The last joint of a robot arm turns a gripper. An adapter is needed between the joint's output hub and the gripper's sleeve-shaped housing.

- Datum: the hub's face, z outward.
- Hub: 37 mm across, six M4 threads on a 30 mm circle at 30°, 90° and so on. Two 4 mm dowels, 10 mm long, stand 4 mm proud on the same circle, at 60° and 300°; they are a slip fit in the hub's 4.03 mm holes.
- A fixed cap, 66 mm across, lies 1.5 mm behind the hub's face.
- Gripper sleeve: 56 mm bore, 10 mm deep, starting at z −1. Four M3 screws enter radially at 45°, z 4.
- A lead with a 7.5 × 2 mm plug passes through the centre, in a 14.5 mm rubber bush.
- Torque: 19 Nm peak.
- Four a year.

Everything here is round about one axis, so the flange is turned from 6061-T6 and then counterbored, reamed and tapped. It is left uncoated for a close fit in the sleeve, at 55.96 mm.

A recess 1 mm deep and 37.05 mm wide centres it on the hub. The rim reaches 1 mm behind the hub's face and stays 0.5 mm off the fixed cap.

The dowels carry the torque as a couple, 26 mm apart: 19 / 0.026 = 730 N each, about 46 MPa on 4 × 4 mm of hole wall. Their holes in the flange are reamed for a press fit, and they are pressed in before it goes on the hub. Their uneven spacing lets the flange go on one way only. Six counterbored M4 screws only clamp, with their heads sunk below the front face.

The radial M3 threads are 6 mm deep and end just outside the counterbores. The 14 mm centre bore squeezes the rubber bush.

CAD program (build123d, mm):

```python
"""Tool flange."""

from build123d import *

CLEAR = {2: 2.4, 2.5: 2.9, 3: 3.4, 4: 4.5, 5: 5.5, 6: 6.6, 8: 9, 10: 11}  # clearance holes
PITCH = {2: 0.4, 2.5: 0.45, 3: 0.5, 4: 0.7, 5: 0.8, 6: 1, 8: 1.25, 10: 1.5, 12: 1.75}
HUB_D, HUB_PCD, HUB_SCREWS = 37, 30, 6  # output face: six M4 and two dowels on a 30 circle
HUB_DOWEL_D = 4
HUB_DOWEL_OUT = 4
HUB_DOWEL_ANGLES = (60, 300)
PIN_PRESS = 0.02
DOWEL_SEAT_D = HUB_DOWEL_D - PIN_PRESS
RADIAL_DEPTH = 11
DIAGONALS = (45, 135, 225, 315)
PLATE_T = 7
PILOT_DEPTH = 1
PLATE_SEAT = 4
TOOL_FLANGE_D = 56
TOOL_FLANGE_T = 9
LOW = (Align.CENTER, Align.CENTER, Align.MIN)
SUB = Mode.SUBTRACT
X = Vector(1, 0, 0)


def facing(origin, way, x_dir=None):
    """A place at origin whose z points along way."""
    return Plane(Vector(origin), x_dir=x_dir, z_dir=way).location


def circle_of(pcd, angles, z=0):
    """Places on a bolt circle; a number gives that many at even steps."""
    return [Rot(0, 0, a) * Pos(pcd / 2, 0, z) for a in (range(0, 360, 360 // angles) if isinstance(angles, int) else angles)]


def turned(*points, mode=Mode.ADD, at=Location()):
    """Revolves an outline of (diameter, z) about z."""
    with BuildSketch(Plane(at * Plane.XZ.location)) as section:
        Polygon(*[(d / 2, z) for d, z in points], align=None)
    revolve(section.sketch, axis=Axis(at.position, Plane(at).z_dir), mode=mode)


def bores(places, d, depth, rise=0):
    """Flat-bottomed or through holes, from each place down its z."""
    with Locations(*[p * Pos(0, 0, -depth) for p in places]):
        Cylinder(d / 2, depth + rise, align=LOW, mode=SUB)


def tapped(places, d, depth):
    """Blind threads; the tap drill runs on by two pitches and ends in its point."""
    core, end = d - PITCH[d], depth + 2 * PITCH[d]
    for p in places:
        turned((0, 0.5), (d, 0.5), (d, -depth), (core, -depth), (core, -end), (0, -end - 0.3 * core), mode=SUB, at=p)


HUB_ANGLES = range(30, 390, 360 // HUB_SCREWS)


def radial_places(d, angles, z=-RADIAL_DEPTH):
    return [Rot(0, 0, a) * facing((d / 2, 0, z), X) for a in angles]


def hub_screws(at, depth=PLATE_T):
    """Counterbored holes of a plate that lies on the hub at this place."""
    places = [at * p for p in circle_of(HUB_PCD, HUB_ANGLES, PLATE_SEAT)]
    bores(places, CLEAR[4], PLATE_SEAT + PILOT_DEPTH)
    bores(places, 8, 0, rise=depth)


def hub_dowels(at, depth=HUB_DOWEL_OUT + 0.5, d=DOWEL_SEAT_D):
    """Holes for the hub's two dowels, from the plate's inner side"""
    bores([at * p for p in circle_of(HUB_PCD, HUB_DOWEL_ANGLES)], d, 0, rise=depth)


outer = TOOL_FLANGE_D - 0.04
with BuildPart() as flange:
    turned((14, 0), (HUB_D + 0.05, 0), (HUB_D + 0.05, -PILOT_DEPTH), (outer, -PILOT_DEPTH), (outer, TOOL_FLANGE_T - 0.5), (outer - 1, TOOL_FLANGE_T), (14, TOOL_FLANGE_T))
    hub_screws(Location())
    hub_dowels(Location())
    tapped(radial_places(outer, DIAGONALS, PLATE_SEAT), 3, 6)

result = flange.part
```
